Under the hand well of a pool robot the pump draws water from the hull, and a cover has to shut that space off, or unfiltered water bypasses the filter. Measured across from the middle, rearward from the front axle and up from the floor, the well is 180 wide and runs from 13 to 61, with a hand coming in from the front below a handle. Screws from below clamp the cover under the shell at (±104, 30), 244 up, and (±70, 74), 256 up. The lid's latch, with a hook 14 wide, comes down in the middle and must catch under an edge at 85 back and 247.5 up, pulling with 46 N for years; fingers need room under its paddle, and its neck, 99.8 wide with its underside 269.2 up, crosses behind them. A 12 mm cable with a moulded plug too big for its hole leaves at (66, -5) through a split grommet that needs a 20 mm hole in a 2.5 wall. It sees sun and chlorine, and 60,000 are made a year.

The cover forms the floor that the hand slides over, so I shape it as a scoop: low at the front opening, rising to the rear. Its 2.5 mm ASA walls close up to the parts around, with gaps of a few tenths, and silicone in a wider one at the cable, because every gap feeds the pump unfiltered water.

Behind the scoop lies a finger pocket, 101 wide. A slot of 18 by 10 in its floor takes the hook, which catches on the rear edge. A wall across the floor, just before the slot, rises to 0.3 below the latch's neck, so that the slot doesn't open to the well. A steady 46 N would make a plain floor creep, so a rib stands behind the slot, and the rear screw ears join the pocket's walls. The pull, which is upward, thus presses these two ears against the shell, and their screws needn't carry it. Gussets tie the front ears to the well.

The plug can't pass a 20 mm hole, so a 12.4 slot opens the hole toward the front. The cable is laid in sideways, and the grommet closed round it. The grommet's flange, 27 across, doesn't reach the shell, and alone would leave the slot's mouth open by 2 to 4 over its width of 12.4: some 30 mm² that feed the pump unfiltered water. So once the cover is screwed under the shell, a bead of neutral silicone, laid in from the front under the handle, closes it. The bead cures for a day before the robot goes into water, and whoever takes the cover off must cut it and lay a new one.

The part in CadQuery (millimetres):

```python
"""Pump cover. The pump draws from the hull under it, so its walls close up to shell, deck, lid and latch."""

import math
import cadquery as cq

WALL = 2.5
FINE = 0.6  # least draft, on deep walls
CLEAR = 4.6
SKIN = [(80, 169, -43, 361, 3.8, 5.8), (150, 166, -35, 357, 3.2, 5.5), (220, 154, -29, 340, 2.7, 5), (290, 128, -26, 282, 2.1, 4.4)]
WIDEST = 75
CROWN = [(-60, 280, 312, 0), (25, 283, 248, 0), (110, 286, 228, 0), (195, 295, 335, 0), (280, 283, 560, 12), (365, 226, 400, 50)]
SHOULDER = 130
SHELL_WALL = 3.5
SEAT = 2.7
LEDGE = 3
WELL_W, WELL_FRONT, WELL_REAR, WELL_SKIRT = 180, 13, 61, 13
POCKET_W, POCKET_FRONT, POCKET_DAM, POCKET_REAR, POCKET_Z = 101, 44, 73.4, 94, 250
DECK_SCREWS, DECK_DROP, EAR_R = [(-104, 30), (104, 30), (-70, 74), (70, 74)], 14, 6.5
GROMMET, GROMMET_Z, GROMMET_CUP, GROMMET_HOLE, CABLE_D = (66, -5), 229, 28, 20, 12
LATCH_PIVOT = (90, 264)
LATCH_HALF = 40
NECK_LOW = 5.2
SIDES = (-1, 1)


def bores(places, d, start, end):
    """Short holes, without draft."""
    return cq.Workplane("XY", origin=(0, 0, start)).pushPoints(places).circle(d / 2).extrude(end - start)


def drawn(sketch, root, tip, draft=FINE):
    """A sketch extruded from root to tip, narrowing by the draft."""
    return cq.Workplane("XY", origin=(0, 0, root)).placeSketch(sketch).extrude(tip - root, taper=draft)


def plates(places, width, length, radius=0):
    sketch = cq.Sketch().push(places).rect(width, length).reset()
    if radius:
        sketch = sketch.vertices().fillet(radius).reset()
    return sketch


def through(rows, at):
    """The rows' other columns on the smooth curve through them, where the first column is at."""
    weights = [math.prod((at - b[0]) / (a[0] - b[0]) for b in rows if b is not a) for a in rows]
    return [sum(w * row[k] for w, row in zip(weights, rows)) for k in range(1, len(rows[0]))]


def skin_point(z, degrees):
    half, front, rear, full_front, full_rear = through(SKIN, z)
    c, s = math.cos(math.radians(degrees)), math.sin(math.radians(degrees))
    full, reach = (full_front, WIDEST - front) if s < 0 else (full_rear, rear - WIDEST)
    r = (abs(c) ** full + abs(s) ** full) ** (-1 / full)
    return cq.Vector(half * r * c, WIDEST + reach * r * s, z)


def skin_normal(z, degrees):
    return (skin_point(z, degrees + 0.1) - skin_point(z, degrees - 0.1)).cross(skin_point(z + 1, degrees) - skin_point(z, degrees)).normalized()


def skin_outline(z, inset):
    """The skin's level section, inset square to the surface."""
    def point(degrees):
        normal = skin_normal(z, degrees)
        return skin_point(z, degrees) - cq.Vector(normal.x, normal.y, 0) * (inset / (1 - normal.z**2))

    halves, steps = [], 16
    for start in (0, 180):
        points = [point(start + 180 * k / steps) for k in range(steps + 1)]
        ways = [cq.Vector(0, points[1].y - points[0].y, 0), cq.Vector(0, points[-1].y - points[-2].y, 0)]
        halves.append(cq.Edge.makeSpline(points, tangents=ways, parameters=list(range(steps + 1)), scale=False))
    return cq.Wire.assembleEdges(halves)


def barrel(inset=0.0):
    """All that lies within the body's walls, less an inset."""
    return cq.Solid.makeLoft([skin_outline(z, inset) for z in range(70, 296, 75)])


def top(x, y):
    crown, radius, fall = through(CROWN, y)
    return crown - x * x / (2 * radius) - fall * (x / SHOULDER) ** 4


def beneath(height, depth, half, stations):
    """All that lies deeper than depth under the surface z = height(x, y)."""
    def point(x, y):
        slopes = height(x + 0.5, y) - height(x - 0.5, y), height(x, y + 0.5) - height(x, y - 0.5)
        return cq.Vector(x, y, height(x, y) - depth * math.hypot(1, *slopes))

    sections = []
    for y in stations:
        arch = [point(half * k / 4, y) for k in range(-4, 5)]
        corners = [arch[-1], cq.Vector(half, y, -200), cq.Vector(-half, y, -200), arch[0]]
        sections.append(cq.Wire.assembleEdges([cq.Edge.makeSpline(arch, parameters=list(range(9))), *(cq.Edge.makeLine(a, b) for a, b in zip(corners, corners[1:]))]))
    return cq.Solid.makeLoft(sections)


def dome(depth=0.0):
    """All that lies under the top, less a depth."""
    return beneath(top, depth, 176, range(-70, 381, 45))


def scoop(x, y):
    """The floor of the hand well: hollow at the window, crowned at the rear."""
    share = 1 - (1 - (y + 28) / 100) ** 2
    return (223 + 14 * (x / 85) ** 2) * (1 - share) + (top(x, WELL_REAR) - 16.5) * share


def scoop_floor(depth=0.0):
    return beneath(scoop, depth, 120, range(-50, 71, 20))


def well(grow=0.0, front=WELL_FRONT):
    """The hand well behind the handle, in plan."""
    return (
        plates([(0, (front + WELL_REAR) / 2)], WELL_W + 2 * grow, WELL_REAR - front + 2 * grow)
        .vertices(">Y").fillet(25 + grow).reset()
        .vertices("<Y").fillet(12 + grow).reset()
    )


def seat_z(place):
    """Where the deck's boss stands in its cup."""
    return round(top(*place) - DECK_DROP, 1)


def pocket_plan(grow=0.0):
    """The finger pocket under the latch, which runs out at the rear."""
    return plates([(0, POCKET_REAR)], POCKET_W + 2 * grow, 2 * (POCKET_REAR - POCKET_FRONT + grow), 8 + grow)


def cover_ear(place):
    """A front ear hangs on the well's side; a rear one on the well's back and on the pocket, which bears the latch's pull."""
    x, y = place
    rear = y > WELL_REAR
    reach = abs(x) - (POCKET_W if rear else WELL_W) / 2
    ear = cq.Sketch().push([place]).circle(EAR_R)
    ear = ear.reset().push([(x - math.copysign(reach / 2, x), y)]).rect(reach, 2 * EAR_R)
    if rear:
        ear = ear.reset().push([(x, y - 17 / 2)]).rect(2 * EAR_R, 17)
    return ear.reset().clean()


def grommet_cup(grow=0.0):
    """The cable's recess, which runs out at the front."""
    x, y, r = GROMMET[0], GROMMET[1] + 4, GROMMET_CUP / 2 + grow
    return (
        cq.Sketch()
        .segment((x + r, y - 30), (x + r, y))
        .arc((x + r, y), (x, y + r), (x - r, y))
        .segment((x - r, y), (x - r, y - 30))
        .close()
        .assemble()
    )


air = (
    drawn(well(0, -60), 290, 210)
    .cut(cq.Workplane(obj=scoop_floor()))
    .union(drawn(pocket_plan(), 290, POCKET_Z))
    .union(drawn(grommet_cup(0.5), 280, GROMMET_Z))
)
handle_walls = (
    drawn(plates([(side * (WELL_W / 2 + 0.9), -1.5) for side in SIDES], 2.2, 37), 250, 280)
    .cut(drawn(well(WALL + 0.3), 240, 290, draft=0))
    .intersect(cq.Workplane(obj=dome(SEAT + LEDGE + 0.2)))
)
pocket_walls = (
    drawn(plates([(side * (POCKET_W / 2 + 0.9), (WELL_REAR + WALL + POCKET_REAR) / 2) for side in SIDES], 2.1, POCKET_REAR - WELL_REAR - WALL - 0.6), 262, 290)
    .intersect(cq.Workplane(obj=dome(WALL + 0.3)))
)

cover = (
    drawn(well(WALL, -60), 290, 210)
    .cut(cq.Workplane(obj=scoop_floor(WALL)))
    .union(drawn(pocket_plan(WALL), 290, POCKET_Z - WALL))
    .union(drawn(grommet_cup(WALL + 0.5), 270, GROMMET_Z - WALL))
)
for x, y in DECK_SCREWS[:2]:  # gussets that tie the front ears to the wall
    ear_top = seat_z((x, y)) - WALL
    section = [(math.copysign(WELL_W / 2 + u, x), ear_top + v) for u, v in ((0, 0), (2.8, 0), (2.4, 10), (0, 10))]
    cover = cover.union(cq.Workplane("XZ", origin=(0, y, 0)).polyline(section).close().extrude(EAR_R, both=True))
cover = cover.intersect(cq.Workplane(obj=dome(WELL_SKIRT + 0.3)))
for place in DECK_SCREWS:
    cover = cover.union(drawn(cover_ear(place), seat_z(place) - WALL, seat_z(place) - 2 * WALL, draft=0))
cover = (
    cover.cut(air)
    .union(handle_walls)
    .union(pocket_walls)
    .intersect(cq.Workplane(obj=barrel(SHELL_WALL + 0.2)))
    .cut(drawn(plates([(0, POCKET_REAR + 30)], 130, 60), 290, 230, draft=-FINE))
    .union(drawn(plates([(0, POCKET_DAM)], POCKET_W + 1.6, 2.4), POCKET_Z, LATCH_PIVOT[1] + NECK_LOW - 0.3))  # ends the pocket, under the latch's neck
    .union(drawn(plates([(0, POCKET_REAR - 1.8)], 2 * LATCH_HALF - 1, 2.4), POCKET_Z, LATCH_PIVOT[1] - 5.5))  # stiffens the catch
    .cut(drawn(plates([(0, LATCH_PIVOT[0] - 10)], 18, 10), 240, 260, draft=0))  # the latch hooks in here
    .cut(bores(DECK_SCREWS, CLEAR, 235, 270))
    .cut(bores([GROMMET], GROMMET_HOLE, GROMMET_Z - 5, GROMMET_Z + 1))
    .cut(drawn(plates([(GROMMET[0], GROMMET[1] - 15)], CABLE_D + 0.4, 30), GROMMET_Z - 5, GROMMET_Z + 1, draft=0))  # the cable is laid in through this slot, whose mouth is then closed with silicone
)

result = cover
```
